Your part is the face of a small lab power supply: it is what the user reads, presses with wet gloves and wipes down. It lies in a recess of 54.6×157.6 mm with R6.3 corners, bonded onto a clear film that seals whatever you leave open.

From the recess centre, in mm: three switch plungers, 2.5 wide, at (-14, 23.5), (0, 23.5) and (14, 23.5); a rigid cap of 39.9×13.4 at (0, -55). All of them stand 0.6 above the face you bond to, and travel 0.3 when pressed. A display glass, 45×17, lies at (0, 58.5), and 3 mm lamps at (-14, 46.5), (0, 46.5), (14, 46.5) and (0, -41). A press should take about 2 to 4 N, and no switch may be held down at rest. 5,000 a year.

No gaps round the keys means the keys have to be part of the sheet. A single PC film, 0.254 mm thick, is printed, embossed hot over a tool, then routed to 54 x 157 mm with R6 corners. That leaves 0.3 mm all round in the recess.

Each key is a raised pad, 0.8 mm high. The plungers stand 0.6 mm up, so 0.2 mm stays free and nothing is pressed at rest. The pad walls slope 35 degrees from the vertical, which lets the film draw over the tool and flex as a hinge. The small keys measure 13 x 14.5 mm, about a fingertip; the long one, 42.5 x 16 mm, clears the cap below it.

The display window is 41 x 15 mm, so it hides the edges of the glass. Lamp holes match the 3 mm lamps. The clear film beneath closes both.

The model, in build123d:

```python
"""Keypad."""

from build123d import *

STANDING = (Align.CENTER, Align.CENTER, Align.MIN)
PANEL_W = 54
PANEL_L = 157
PANEL_R = 6
FILM = 0.254  # stock 0.010 inch film
EMBOSS = 0.8
KEY_R = 2.5
KEY_PITCH = 14
KEYS = [(i * KEY_PITCH, 23.5, 13, 14.5) for i in (-1, 0, 1)] + [(0, -55, 42.5, 16)]  # set, minus, plus, run
LAMPS = [(i * KEY_PITCH, 46.5) for i in (-1, 0, 1)] + [(0, -41)]  # volt, mA, time, run
LAMP_D = 3
WINDOW_Y, WINDOW_W, WINDOW_L, WINDOW_R = 58.5, 41, 15, 1


def keypad_skin(z):
    """All that lies under one face of the keypad film, with its four embossed keys."""
    with BuildPart() as skin:
        with Locations((0, 0, z - 5)):
            Box(PANEL_W + 20, PANEL_L + 20, 5, align=STANDING)
        with BuildSketch(Plane.XY.offset(z)):
            for x, y, w, l in KEYS:
                with Locations((x, y)):
                    RectangleRounded(w, l, KEY_R)
        extrude(amount=EMBOSS, taper=35)
    return skin.part


upper, lower = keypad_skin(FILM), keypad_skin(0)
with BuildPart() as keypad:
    with BuildSketch():
        RectangleRounded(PANEL_W, PANEL_L, PANEL_R)
        with Locations((0, WINDOW_Y)):  # the clear backing closes these windows
            RectangleRounded(WINDOW_W, WINDOW_L, WINDOW_R, mode=Mode.SUBTRACT)
        with Locations(*LAMPS):
            Circle(LAMP_D / 2, mode=Mode.SUBTRACT)
    extrude(amount=FILM + EMBOSS)
    add(upper, mode=Mode.INTERSECT)
    add(lower, mode=Mode.SUBTRACT)

result = keypad.part
```
